We need the housing for the spur gears that turn a small robot's base: 2,000 a year. Datum: the base axis on the motor's mounting face, x forward, z up.

The motor (3.1 kg, 5.4 N m peak) hangs below at x = -63. It has a 70 mm pilot, 3 high, and an 8 mm flange with four M6 holes on a 90 mm circle, at 45° to x. Its pinion is 58 mm over the tips, the wheel on the base axis 72; both lie at z 12 to 22. A turning 35 mm steel tube passes down the base axis, sealed by a 35 × 42 × 4 lip seal.

Above, at z = 26, is the reducer's back face: eight M4 threads on a 96 mm circle, the first at 22.5°, and 4 mm dowel openings at (0, ±48). A 3 mm steel lid lies between, held to the case by four M3 screws at (-98, ±27) and (-66, ±40.5). The gears run in ISO VG 100 oil, which must be filled, levelled and drained in place. The case enters from behind through an opening 110 mm wide, with the motor, pinion and lid on it, then rises 15 mm over the wheel, which already hangs from the reducer.

The case must keep two gear centres 63 mm apart, hold oil and carry the motor. A gravity die casting in A356, heat-treated, gives the bath its shape; milling then finishes both faces, the seal seat and the motor's pilot.

It is 23 mm high, which leaves room for the lid, and 108 mm wide to pass the opening. The bath clears the wheel by about 2 mm. The floor is 10 mm thick, but the motor's M6 threads are 13.5 deep, so two bosses rise between the gears and keep those holes blind. An O-ring groove surrounds the pilot.

Two pressed dowels at (0, ±48) set the position. Six M4 screws hold the case; the reducer's other two threads lie over the bath and stay unused. The M6 filler hole at z = 17 also sets the level, so the lower edges of the gears run in oil. The M6 drain is in the back face too, under the filler at y = 0, z = 6, with the same 10.5 mm plug seat. The 70 mm bore leaves a well 7 mm deep over the motor's pilot, and a drain through the floor would leave about 22 ml of oil there round the pinion's 30 mm hub. The hole through the 6 mm wall opens near the bottom of the well and leaves about 2 ml. The motor's plugs lie below it, so a gutter held under the hole must lead the oil out over them.

The model, in FreeCAD:

```python
"""Gear case."""

import math
import FreeCAD as App
import Part
from FreeCAD import Vector

STOCK = 2  # left on cast faces that are machined
LEAD_IN = 0.5
PITCH = {2.5: 0.45, 3: 0.5, 4: 0.7, 5: 0.8, 6: 1, 8: 1.25, 10: 1.5}  # ISO 261 coarse
CLEAR = {2.5: 2.9, 3: 3.4, 4: 4.5, 5: 5.5, 6: 6.6, 8: 9, 10: 11, 12: 13.5}  # ISO 273 medium


def polar(r, angle, centre=(0, 0)):
    return centre[0] + r * math.cos(math.radians(angle)), centre[1] + r * math.sin(math.radians(angle))


def ring(pcd, count, start=None, centre=(0, 0)):
    """A bolt circle; it straddles the first axis unless a start angle is given."""
    start = 180 / count if start is None else start
    return [polar(pcd / 2, start + k * 360 / count, centre) for k in range(count)]


def grid(us, vs):
    return [(u, v) for u in us for v in vs]


MOTOR_PILOT, MOTOR_PCD = 70, 90
REDUCER_BACK_PCD = 96
HUB_SPIGOT = 42
CORD_GROOVE = (2.1, 1.15)
DOWEL = {3: (8, 4), 4: (12, 7), 6: (12, 7)}  # ISO 2338: length, and how deep it is pressed in; this case takes 4x16, to pass the lid
DOWEL_TIGHT = 0.03
MODULE = 1
PINION_TEETH = 56
WHEEL_TEETH = 70
GEAR_CENTRES = MODULE * (PINION_TEETH + WHEEL_TEETH) / 2
GEAR_CASE_H = 23
GEAR_CASE_FLOOR = 10
GEAR_CASE_OUTLINE = [(0, 0, 54), (-95, 33, 10), (-95, -33, 10)]
OIL_PLUG_X, OIL_FILL, OIL_DRAIN = -104, (0, 17), (0, 6)  # the drain opens into the well over the motor's pilot
GEAR_LID_SCREWS = grid((-98,), (-27, 27)) + grid((-66,), (-40.5, 40.5))
GEAR_SEAL = (35, HUB_SPIGOT, 4)
GEAR_CASE_DOWELS = ring(REDUCER_BACK_PCD, 2)
GEAR_CASE_SCREWS = [p for p in ring(REDUCER_BACK_PCD, 8) if p[0] > -30]


def outline(circles, level=0, inset=0):
    """The wire of arcs and tangents that run anticlockwise round circles (u, v, r)."""
    circles = [(Vector(u, v, level), r - inset) for u, v, r in circles]
    normals = []
    for (a, ra), (b, rb) in zip(circles, circles[1:] + circles[:1]):
        normals.append(math.atan2((b - a).y, (b - a).x) - math.acos((ra - rb) / (b - a).Length))
    edges = []
    for k, (centre, r) in enumerate(circles):
        come, go = normals[k - 1], normals[k]
        turn = (go - come) % math.tau
        rays = [Vector(math.cos(a), math.sin(a), 0) for a in (come, come + turn / 2, go)]
        after, r_after = circles[(k + 1) % len(circles)]
        edges.append(Part.Arc(*[centre + ray * r for ray in rays]).toShape())
        edges.append(Part.LineSegment(centre + rays[2] * r, after + rays[2] * r_after).toShape())
    return Part.Wire(edges)


def prism(circles, start, end, draft):
    """An outline drawn from one level to another, narrowing by its draft angle."""
    inset = abs(end - start) * math.tan(math.radians(draft))
    return Part.makeLoft([outline(circles, start), outline(circles, end, inset)], True, True)


def turned(profile):
    """A profile of (radius, level) revolved about Z."""
    points = [Vector(r, 0, level) for r, level in profile]
    face = Part.Face(Part.makePolygon(points + points[:1]))
    return face.revolve(Vector(0, 0, 0), Vector(0, 0, 1), 360)


DRILL_POINT, TAP_RUN_OUT = 140, 2.5  # degrees; pitches of drilled hole under a thread


def stepped_hole(size, depth, drill, deep):
    """A hole finished to a depth, over a deeper drilled core; its mouth is at z = 0."""
    r, core = size / 2, drill / 2
    tip = core / math.tan(math.radians(DRILL_POINT / 2))
    return turned([(0, 0), (r, 0), (r, -depth), (core, -depth), (core, -deep), (0, -deep - tip)])


def tap(size, depth):
    drill = round((size - PITCH[size]) * 20) / 20
    return stepped_hole(size, depth, drill, depth + TAP_RUN_OUT * PITCH[size])


def tight_hole(d):
    """A reamed hole that holds a dowel."""
    size, depth = d - DOWEL_TIGHT, DOWEL[d][1]
    drill = round((size - 0.2) * 20) / 20
    return stepped_hole(size, depth, drill, depth + 1)


def fit(size, depth):
    r = size / 2
    return turned([(0, 0), (r + LEAD_IN, 0), (r, -LEAD_IN), (r, -depth), (0, -depth)])


def placed(tool, spots, way):
    """Copies of a tool at the spots, with its z toward the given way."""
    turn = App.Rotation(Vector(0, 0, 1), way)
    return [tool.transformed(App.Placement(Vector(*spot), turn).toMatrix()) for spot in spots]


UP, DOWN, OUT = Vector(0, 0, 1), Vector(0, 0, -1), Vector(-1, 0, 0)
MOTOR_1_SCREWS = ring(MOTOR_PCD, 4, centre=(-GEAR_CENTRES, 0))


def gear_case_casting():
    """Two bosses narrow the bath between the gears, so that all the motor's screw holes are blind."""
    top = GEAR_CASE_H + STOCK
    bath = prism([(0, 0, 39), (-GEAR_CENTRES, 0, 36.5)], top + 1, GEAR_CASE_FLOOR, 3)
    bosses = []
    for x, y in MOTOR_1_SCREWS:
        if x > -GEAR_CENTRES:
            far = polar(16, math.copysign(90, y), (x, y))
            bosses.append(prism([(x, y, 6), (far[0], far[1], 6.5)], top + 2, GEAR_CASE_FLOOR - 1, -3))
    bath = bath.cut(bosses)

    casting = prism(GEAR_CASE_OUTLINE, -STOCK, top, 2).cut(bath)
    r = (GEAR_SEAL[0] + 4) / 2
    h = GEAR_CASE_FLOOR + STOCK + 2
    seal_core = Part.makeCone(r - h * math.tan(math.radians(3)), r, h, Vector(0, 0, -STOCK - 1))
    return casting.cut(seal_core)


# top and motor face
case = gear_case_casting().common(Part.makeBox(400, 400, GEAR_CASE_H, Vector(-200, -200, 0)))

# case screws
cuts = [Part.makeCylinder(CLEAR[4] / 2, GEAR_CASE_H + 2, Vector(x, y, -1)) for x, y in GEAR_CASE_SCREWS]
# dowels
cuts += placed(tight_hole(4), [(x, y, GEAR_CASE_H) for x, y in GEAR_CASE_DOWELS], UP)
# lid screws
cuts += placed(tap(3, 6), [(x, y, GEAR_CASE_H) for x, y in GEAR_LID_SCREWS], UP)
case = case.cut(cuts)

# seal seat
cuts = placed(fit(GEAR_SEAL[1], GEAR_SEAL[2]), [(0, 0, 0)], DOWN)
# O-ring groove
cuts.append(Part.makeCylinder(MOTOR_PILOT / 2 + CORD_GROOVE[0], CORD_GROOVE[1], Vector(-GEAR_CENTRES, 0, 0)))
# motor screws
cuts += placed(tap(6, 13.5), [(x, y, 0) for x, y in MOTOR_1_SCREWS], DOWN)
case = case.cut(cuts)

# motor pilot
pilot = fit(MOTOR_PILOT, GEAR_CASE_FLOOR + 1 - CORD_GROOVE[1])
case = case.cut(placed(pilot, [(-GEAR_CENTRES, 0, CORD_GROOVE[1])], DOWN))

# oil plug seats
case = case.cut([Part.makeCylinder(10.5 / 2, 1, Vector(OIL_PLUG_X - 1, y, z), Vector(1, 0, 0)) for y, z in (OIL_FILL, OIL_DRAIN)])
# filler and level plug, drain plug
case = case.cut(placed(tap(6, 7), [(OIL_PLUG_X, y, z) for y, z in (OIL_FILL, OIL_DRAIN)], OUT))

result = case.removeSplitter()
Part.show(result)
```
